Input shaft for the tail gearbox of an unmanned helicopter: it joins the long drive tube to the bevel pinion.

All distances run forward from the point where the gearbox's two axes cross.
- Bevel pinion, bore 12, from 13 to 30, with a 3 mm cross pin at 26.
- Two ball bearings, bore 12, from 30 to 38 and from 74 to 82. They are already in their housing when the shaft goes in, from the gearbox side. Between them the housing is 22 mm wide inside.
- Drive tube, 16 mm outside, reamed to 12 from 82 to 114, with a 5 mm cross pin at 98.

The crossing shaft passes close by, so nothing may reach nearer than 12 mm to zero. The shaft turns at 6,000 rpm with 6 N m. 30 a year.

There is room for a shoulder between the bearings, but both are in place before the shaft goes in, and a shoulder would not pass them. So the shaft is one plain diameter of 12 mm from end to end.

It runs from 13 to 110 mm. The rear end is flush with the pinion. The front end sits 28 mm deep in the tube and stops 4 mm short of the socket's floor, so the pin sets the position and not the end face.

The torque is small: 6 N m in a 12 mm shaft is 18 MPa before the cross holes raise it. The 3 mm pin carries 6 / 0.012 = 500 N in each shear plane, or 71 MPa. I still choose 42CrMo4, since the edges of the holes see every load change and must not hammer out. It is turned with the tailstock for straightness, cross drilled, and chamfered 0.5 mm to enter the bearings.

The model, in CadQuery:

```python
"""Tail pinion shaft, along y. The origin is where the gearbox's two axes cross; y points aft, so distances forward are negative."""

import cadquery as cq

ROTOR_R = 1557.5
TAIL_R = 275
LENGTH = 3665
TAIL_Y = LENGTH - ROTOR_R - TAIL_R - 0.5
BOOM_Y = (680, 1790)
COUPLING_Y = 640

REAR_SHAFT = (COUPLING_Y + 6, BOOM_Y[1] - 40)

part = (
    cq.Workplane("XZ", origin=(0, -13, 0))
    .circle(12 / 2)
    .extrude(110 - 13)
    .faces("<Y or >Y")
    .edges()
    .chamfer(0.5)
)
part = part.cut(cq.Workplane("YZ").center(-26, 0).circle(3 / 2).extrude(10, both=True))
part = part.cut(cq.Workplane("YZ").center(REAR_SHAFT[1] - 16 - TAIL_Y, 0).circle(5 / 2).extrude(10, both=True))

result = part
```
